- Rear wall of a see-through water bath at 37 °C, which can reach 58 °C in a fault. The bath is lifted away and washed by hand. 200 a year.
- Datum: the top of the bath's floor, mid-width.
- The floor is 616 wide, and the wall stands on its rear edge. End walls butt against the inner face.
- A lift-off deck rests on the wall's top at 151.
- Water stands up to 126 deep.
- Three pipe fittings, with 20 mm spigots and 24 mm shoulders on the inside, sit at (-245, 36), (245, 112) and (230, 14). They plug onto fixed bushes that can float 1.5 mm, and the joints must be watertight.

See-through and watertight at 58 °C suits cast acrylic, whose joints can be cemented. The wall is a plain plate of 616 × 151 mm, routed from sheet so that its edges are straight enough to bond.

Thickness follows from the water. Taken as a plate held only along the floor, the wall sees 9.81e-6 × 126³ / 6 = 3.3 N mm per mm of width. At 6 mm thick that is 0.5 MPa, and the wall leans out by about 0.2 mm at the water line. The end walls help further. The joint is the part to look after, and 6 mm gives it a usable width of cement.

The three holes are 20.1 mm, a close fit on the spigots, so the cement film stays thin and the fittings line up well within the bushes' 1.5 mm of float. The lowest hole still leaves about 4 mm of wall above the floor joint. All three are routed in one set-up with the outline.

The part in CadQuery (millimetres):

```python
"""Bath back, lying on its outer face with y up the wall.

The origin is at mid-width and mid-height, 75.5 above the top of the bath's floor.
Names in _Z are heights over the bench, which lies 36 below the top of that floor.
"""

import cadquery as cq

THICK = 3
FOOT_H = 20
BOSS_T = 5
UNDERSIDE = FOOT_H + BOSS_T
BASE_TOP = UNDERSIDE + THICK
PAD_T = 2
BATH_W = 616
BATH_H = 160
BATH_T = 6
BATH_Z = BASE_TOP + PAD_T
REBATE = 3
WALL_H = BATH_H - 2 * BATH_T + REBATE
WALL_Z = BATH_Z + BATH_T + WALL_H / 2
PORT_X, DRAIN_X, SUCTION_Z, RETURN_Z, DRAIN_Z = 245, 230, 72, 148, 50
PORTS = [(-PORT_X, SUCTION_Z), (PORT_X, RETURN_Z), (DRAIN_X, DRAIN_Z)]
PORT_HOLE = 20.1

result = (
    cq.Workplane("XY")
    .rect(BATH_W, WALL_H)
    .extrude(BATH_T)
    .pushPoints([(x, z - WALL_Z) for x, z in PORTS])
    .circle(PORT_HOLE / 2)
    .cutThruAll()
)
```
